We need the shaft that carries a swinging wheel carrier at each end, across the belly of a small delivery robot. Measure from its middle.

Two support blocks, 18 mm thick and bored 12.02 mm, are centred at ±116.5 mm. Each has an M5 set screw coming up from below at its centre. Outside them, the carriers' bronze bushes, bored 12.05 mm, run from 125.75 to 153.75 mm. A 20 mm washer, 1.5 mm thick, keeps each carrier on, with 0.25 mm of play on either side of it; its screw is M8 x 12.

Worst load: 600 N upward at 183.25 mm, when a wheel strikes a threshold. The carriers swing ±8°. Expect dust and mopping water. Mass matters, as people lift the robot. 200 a year.

The bushes need a hard, smooth 12 mm surface, so I start from ground hollow shafting in hardened steel, hard-chromed to a finished 12 mm, and only face, chamfer, tap and flat it. Bare, this steel would rust in mopping water and wear the bushes. The end faces, threads and flats are cut through the chrome, so the end faces and flats get a thin film of grease at assembly. All threads stay free of it, since thread locker holds the screws against the carriers' swinging; it also keeps water out of the shaft's threads. The length is 308 mm, which puts the end faces at 154 mm and leaves the bushes their 0.25 mm.

A 6 mm bore removes a quarter of the mass but only 6% of the bending strength. It also gives the M8 tap drill its start. The threads are 13 mm deep; the screw reaches 10.5 mm past its washer.

Two flats on the underside, 12 mm long and 1 mm deep, take the set screws and stop the shaft from turning. They end 3 mm inside each block's faces, so the block's edges bear on full round. The load acts 57.75 mm outside the block: 600 × 57.75/143 mm³ = 242 MPa at the flatted section, which hardened steel carries.

The model, in build123d:

```python
"""Cross shaft, of hard-chromed hollow shafting. Z runs along it from its middle, and its underside faces -Y.

At assembly its end faces and flats get a thin film of grease; all threads stay free of it, for thread locker.
"""

from build123d import *

TAP_DRILL = {3: 2.5, 4: 3.3, 5: 4.2, 8: 6.8}
LEAD_CHAMFER, TAP_RUNOUT = 0.5, 2.5  # lead-ins; drilled depth under a thread
AXLE_D = 12  # finished size, over the chrome
HUB_SPAN = (-5, 20)
BUSH_FLANGE_T = 1.5
END_PLAY = 0.25
CHASSIS_X = 116.5
BLOCK_T = 18
ROCKER_X = CHASSIS_X + BLOCK_T / 2 + END_PLAY + BUSH_FLANGE_T - HUB_SPAN[0]
CROSS_SHAFT_HALF = ROCKER_X + HUB_SPAN[1] + BUSH_FLANGE_T + END_PLAY
SHAFT_FLAT_W, SHAFT_FLAT_DEPTH = 12, 1  # for the cross shafts' set screws
CROSS_SHAFT_BORE = 6
CROSS_SHAFT_TAP = 13
HIGH = (Align.CENTER, Align.CENTER, Align.MAX)
BOTH = (1, -1)
DOWN = Rot(180, 0, 0)

with BuildPart() as shaft:
    Cylinder(AXLE_D / 2, 2 * CROSS_SHAFT_HALF)
    chamfer(shaft.edges().filter_by(GeomType.CIRCLE), LEAD_CHAMFER)
    Hole(CROSS_SHAFT_BORE / 2)
    with Locations(Pos(0, 0, CROSS_SHAFT_HALF), DOWN * Pos(0, 0, CROSS_SHAFT_HALF)):
        Cylinder(4, CROSS_SHAFT_TAP, align=HIGH, mode=Mode.SUBTRACT)  # M8
        Cylinder(TAP_DRILL[8] / 2, CROSS_SHAFT_TAP + TAP_RUNOUT, align=HIGH, mode=Mode.SUBTRACT)
    for k in BOTH:  # flats for the set screws
        with Locations((0, SHAFT_FLAT_DEPTH - AXLE_D, k * CHASSIS_X)):
            Box(AXLE_D, AXLE_D, SHAFT_FLAT_W, mode=Mode.SUBTRACT)

result = shaft.part
```
